Cover the top of a portal so that an operator can take the cover off by hand, without tools, and lift out the wiper frame underneath.

The opening is bounded by two long panels, outer faces 65 mm apart, and two end uprights, outer faces 272 mm apart, all 5 mm thick. Their top edges have open notches 5 mm deep:

- each long panel has eleven, 11.2 mm wide at 22 mm pitch, centred on its length;
- each upright has two, 13.2 mm wide, centred 13 mm to either side of the middle.

The cover should lie flush with the top and not slide about. The wiper frame ends 10 mm below the notches' floors. There is free space behind the rear upright. It carries only its own weight. One a year.

The cover must locate itself and still come straight up, so it rests in the open notches without glue. It is a 65 × 272 mm plate of 5 mm plywood, as thick as the notches are deep, which makes it flush.

Tongues round its edge fill all 26 notches. They are 10.8 mm wide along the sides and 12.8 mm at the ends, so each has 0.4 mm of play in all. Between the tongues, a plate with recesses only 5 mm deep measures 55 × 262 mm, exactly the clear opening between the panels and uprights. It has no play there and can jam. The recesses are therefore 5.2 mm deep, on all four sides. That leaves 54.6 × 261.6 mm, with 0.4 mm of play in all here too.

A flush plate gives fingers nothing to hold. The two rear tongues therefore run 10 mm on past the upright, and the operator lifts there. This costs no extra piece or handle: it is part of the outline that the laser cuts anyway.

CAD program (build123d, mm):

```python
"""Portal lid."""

from build123d import *

PLY = 5
PLAY = 0.2  # taken off each tongue's width; the notch it enters is as much wider, and the recesses between the tongues as much deeper
FINGER = 11
PORTAL_W = 65
PORTAL_D = 272
LEG_TONGUES = [(-19.5, -6.5), (6.5, 19.5)]
LID_TONGUES = [((2 * k - 0.5) * FINGER, (2 * k + 0.5) * FINGER) for k in range(-5, 6)]
LID_GRIP = 10  # the lid's rear tongues stand out this far, to lift it by


def gaps(spans, start, end):
    """What is left of start..end between the spans."""
    ends = [start, *(v for span in spans for v in span), end]
    return [(a, b) for a, b in zip(ends[::2], ends[1::2]) if b - a > PLAY]


def notches_across(spans, y0, y1):
    """Takes notches or slots out of the open sketch, in a row along x."""
    for a, b in spans:
        with Locations(((a + b) / 2, (y0 + y1) / 2)):
            Rectangle(b - a + PLAY, abs(y1 - y0), mode=Mode.SUBTRACT)


def notches_up(spans, x0, x1):
    """Takes notches or slots out of the open sketch, in a row along y."""
    for a, b in spans:
        with Locations(((x0 + x1) / 2, (a + b) / 2)):
            Rectangle(abs(x1 - x0), b - a + PLAY, mode=Mode.SUBTRACT)


def portal_plate_outline(width):
    with BuildSketch() as outline:
        Rectangle(width, PORTAL_D)
        for end in (-1, 1):
            notches_across(gaps(LEG_TONGUES, -width / 2, width / 2), end * PORTAL_D / 2, end * (PORTAL_D / 2 - PLY - PLAY))
    return outline.sketch


with BuildPart() as lid:
    with BuildSketch():
        add(portal_plate_outline(PORTAL_W))
        for side in (-1, 1):
            notches_up(gaps(LID_TONGUES, -PORTAL_D / 2, PORTAL_D / 2), side * PORTAL_W / 2, side * (PORTAL_W / 2 - PLY - PLAY))
        for a, b in LEG_TONGUES:
            with Locations(((a + b) / 2, PORTAL_D / 2)):
                Rectangle(b - a - PLAY, LID_GRIP, align=(Align.CENTER, Align.MIN))
    extrude(amount=PLY)

result = lid.part
```
